This part holds a robot's circuit board above its deck. Four go into each robot, so 20,000 a year.

Take the deck's pad as z = 0. The board's underside lies at z = 36. A 2.9 mm tapping screw comes up through the pad and enters the post by 7.0 mm. Another comes down through the board and enters by 7.9 mm. Both are on the post's axis.

Stay inside a 10 mm circle. The pad is 11 mm across, but at each of the two front posts a gearbox stands 5.2 mm from the post's axis, between z = 0.8 and z = 23.3. A hand on the board's overhanging display can put 13 N on one post. Pupils build the robot indoors and rebuild it about ten times, holding the post with fingers or pliers while they drive the screws.

At 20,000 a year I mould it in ABS, which takes tapping screws directly, with no inserts.

The outside is a hexagon, so fingers or pliers can stop it turning. It is 8 across flats at the middle, where the mould parts, and 7.7 at the ends from 0.5° of draft. Its corners reach 4.6 from the axis, so it clears the gearbox by 0.6 whichever way it is turned. The two ends are alike, so it can't be fitted upside down.

A core pin enters from each end and the two meet in the middle. The hole runs right through, which keeps the wall between 2.6 and 3.0 at the flats instead of a solid 8 that would sink. It measures 2.4 near the ends, so a 2.9 screw cuts 0.25 deep on each side. The mouth opens to 3.2 over the first 0.6, which guides the screw and keeps a raised burr off the seat.

The 13 N load is about 0.3 MPa on the end face. Thread wear over ten rebuilds is the thing to test.

The part in build123d (millimetres):

```python
"""Post. Parted at its middle, z = 0; a core pin comes in from each end."""

import math
from build123d import *

DRAFT, CORE_DRAFT = 1, 0.5
M3_HOLE = 3.2
POST_AF, POST_L = 8, 36
PILOT_D, PILOT_LEAD = 2.4, 0.6  # for the 2.9 tapping screws, at the mouth


def lean(height, degrees=DRAFT):
    return height * math.tan(math.radians(degrees))


half = POST_L / 2
with BuildPart() as post:
    with BuildSketch():
        RegularPolygon(POST_AF / 2, 6, major_radius=False, rotation=30)
    extrude(amount=half, taper=CORE_DRAFT)
    with BuildSketch(Plane.XZ):
        Polygon((0, 0), (PILOT_D / 2 - lean(half, CORE_DRAFT), 0), (PILOT_D / 2, half - PILOT_LEAD), (M3_HOLE / 2, half), (0, half), align=None)
    revolve(axis=Axis.Z, mode=Mode.SUBTRACT)
    mirror(about=Plane.XY)

result = post.part
```
